We need the first gear of a small 410:1 reduction, fixed to a brushed motor's shaft; 50,000 a year.

Distances run from the motor's front face. The knurled shaft is 2 mm in diameter and ends at 9 mm. The motor's bearing boss, 6.1 mm across, stands out 1.6 mm.

The wheel that it drives has 45 teeth of module 0.5 and 20° pressure angle, with a profile shift of −0.3. It turns on a parallel pin 13.75 mm away, lies between 6.2 and 8.2 mm, and can float 0.2 mm either way. The stage must reduce 4.5:1.

The motor turns at up to 12,000 rpm and gives at most 1 mN m, in both cases through this gear. It runs in grease inside a closed case, and nobody will service it.

The ratio gives 10 teeth. So few teeth would be badly undercut, so I shift the profile out by 0.3, which matches the wheel's −0.3 and keeps the centres at 13.75 mm.

The load is small: 1 mN m at 2.5 mm radius is 0.4 N on the teeth. Speed matters more, so I choose moulded acetal, which slides well in grease and runs quietly.

It is 4 mm long and sits flush with the shaft's end, from 5 to 9 mm. That covers the wheel with at least 0.6 mm to spare when the wheel floats, and stays clear of the motor's boss. The bore is 1.96 mm, a press of 0.04 mm on the knurled shaft, with a lead-in at one end. About 1 mm of plastic remains between bore and tooth roots to hold that press.

The model, in build123d:

```python
"""Motor pinion. z = 0 is its end toward the motor, 5 mm from the motor's front face, and z runs out along the shaft."""

import math
from build123d import *

def polar(centre, radius, angle):
    return centre[0] + radius * math.cos(math.radians(angle)), centre[1] + radius * math.sin(math.radians(angle))


PINION_TEETH = 10
FINE = 0.5
SHIFT = 0.3
MOTOR_PINION_W = 4
MOTOR_SHAFT_D = 2
UP = (Align.CENTER, Align.CENTER, Align.MIN)


def taper(at, z0, z1, r0, r1=None, mode=Mode.ADD):
    """An upright cylinder or cone, r0 at z0 and r1 at z1."""
    (low, r_low), (high, r_high) = sorted([(z0, r0), (z1, r0 if r1 is None else r1)])
    with Locations((*at, low)):
        if r_low == r_high:
            Cylinder(r_low, high - low, align=UP, mode=mode)
        else:
            Cone(r_low, r_high, high - low, align=UP, mode=mode)


def teeth(module, count):
    """Involute teeth of 20 degrees, the first on +x; pinions are shifted out and wheels in."""
    shift = SHIFT if count == PINION_TEETH else -SHIFT
    pressure, pitch = math.radians(20), module * count / 2
    base, tip, root = pitch * math.cos(pressure), pitch + module * (1 + shift), pitch - module * (1.25 - shift)
    thick = module * (math.pi / 2 + 2 * shift * math.tan(pressure) - 0.1)

    def half_angle(radius):
        roll = math.acos(min(base / radius, 1))
        return math.degrees(thick / (2 * pitch) + math.tan(pressure) - pressure - math.tan(roll) + roll)

    start = max(base, root)
    radii = (start, (start + tip) / 2, tip)
    with BuildSketch() as outline:
        with BuildLine():
            for k in range(count):
                middle, step = 360 * k / count, 360 / count
                up = [polar((0, 0), r, middle - half_angle(r)) for r in radii]
                down = [polar((0, 0), r, middle + half_angle(r)) for r in radii]
                gap = [polar((0, 0), r, a) for r, a in ((root, middle + half_angle(root)), (root, middle + step - half_angle(root)), (start, middle + step - half_angle(root)))]
                ThreePointArc(*up)
                Line(up[2], down[2])
                ThreePointArc(*down)
                Polyline(*([down[0], *gap] if base > root else gap[:2]))
        make_face()
    return outline.sketch


def bore(z0, z1, diameter):
    """A gear's bore, with a lead-in at its lower end."""
    taper((0, 0), z0, z1, diameter / 2, mode=Mode.SUBTRACT)
    taper((0, 0), z0, z0 + 0.3, diameter / 2 + 0.2, diameter / 2, Mode.SUBTRACT)


with BuildPart() as pinion:
    extrude(teeth(FINE, PINION_TEETH), MOTOR_PINION_W, dir=(0, 0, 1))
    bore(0, MOTOR_PINION_W, MOTOR_SHAFT_D - 0.04)

result = pinion.part
```
